A drone's lift motor stands in a nylon housing that cannot carry its heat away or hold a tight screw. A plate goes between them.

- Datum: the motor's axis.
- The housing's recess is 86 mm across.
- The motor's foot has four M4 threads on a 35 mm circle. Screws come from below.
- Four M3 screws come up through metal sleeves on a 72 mm circle, in the same four directions. They end 5 mm above the plate's seat.
- Near those screws the motor's underside lies 2 mm above its foot.
- Three 3.5 mm leads rise side by side, 4 mm apart, centred 26 mm from the axis, midway between two screws.
- Thrust 110 N, torque 3.5 N m.
- Warm, damp and dusty air.
- Four per aircraft, 200 a year.

Heat decides the material: 6061-T6 aluminium conducts it outward and holds a thread. I laser-cut a disc of 85 mm from 4 mm sheet, which leaves 0.5 mm of room all round in the recess. The motor holes are 4.5 mm, and the outer four are drilled and tapped M3, because no nut could be reached under the motor. In 4 mm of metal the M3 screws get 1.3 diameters of thread and stand 1 mm proud, under the motor's raised rim.

Four 18 mm windows lie between the screws, 27 mm from the axis. One passes the three leads, and the others let air through and save mass. They leave arms about 20 mm wide in line with the screws. Each arm carries a quarter of the thrust over 18.5 mm, or 0.5 N m. Beside the motor's screw hole, where 16 mm of metal remains, it sees 12 MPa. A 14 mm hole clears the middle.

The plate is tumbled, so that no edge cuts a lead, then anodised.

The part in CadQuery (millimetres):

```python
"""Motor plate. Carries a lift motor in its cup and draws its heat"""

import cadquery as cq

MOTOR_D = 84
MOTOR_BOLTS = 35
PLATE_BOLTS = 72
PLATE_T = 4

plate = (
    cq.Workplane("XY")
    .circle(MOTOR_D / 2 + 0.5)
    .circle(7)
    .polarArray(27, 0, 360, 4)
    .circle(9)
    .extrude(PLATE_T)
    .faces(">Z")
    .workplane(origin=(0, 0, PLATE_T))
    .polarArray(MOTOR_BOLTS / 2, 45, 360, 4)
    .hole(2 * 2.25)
    .faces(">Z")
    .workplane(origin=(0, 0, PLATE_T))
    .polarArray(PLATE_BOLTS / 2, 45, 360, 4)
    .hole(2 * 1.5)  # M3
)

result = plate
```
